Before the upper foil enters its braked rollers it runs between two felts that wipe it dry and clean, and this part carries the upper felt and presses it down. The felt is 40 mm wide, 1,040 mm long and 15 mm thick; two air cylinders stand above it, 350 mm each side of the foil's centre line, and their rods end in M10 threads 18 mm long below a 16 mm shoulder, which stops 20 mm under the cylinders when raised. Together they push with 960 N through 20 mm of travel, on foil up to 1,000 mm wide that passes at 0.84 m/s in a clean indoor hall; eight machines a year take one each.

The felt needs a straight, light back over its whole area. A sawn aluminium flat bar, 40 × 25 × 1,040 mm, gives that with two tapped holes and no other machining. The felt is glued under it.

The thickness has two reasons. The rods' threads are 18 mm long, so in 25 mm they hold over their full length and end 7 mm above the felt. And the bar must not bow much between the rods: with 960 N/1,040 mm = 0.92 N/mm, a 700 mm span and a second moment of area of 5.2 cm⁴, the middle gives by about 0.6 mm. Soft felt 15 mm thick takes that up.

The bending stress at the middle is 43 N m/4.2 cm³ = 10 MPa, so strength does not call for steel. Aluminium keeps the bar at 2.8 kg instead of 8.2 kg, all of which hangs on the two cylinder rods.

The model, in CadQuery:

```python
"""Cleaner bar."""

import cadquery as cq

ROLLER_HALF = 520
CLEANER_CYLINDER_Y = 350

result = (
    cq.Workplane("XY")
    .rect(40, 2 * ROLLER_HALF)
    .extrude(25)
    .faces(">Z")
    .workplane(origin=(0, 0, 25))
    .pushPoints([(0, -CLEANER_CYLINDER_Y), (0, CLEANER_CYLINDER_Y)])
    .hole(10)
)
```
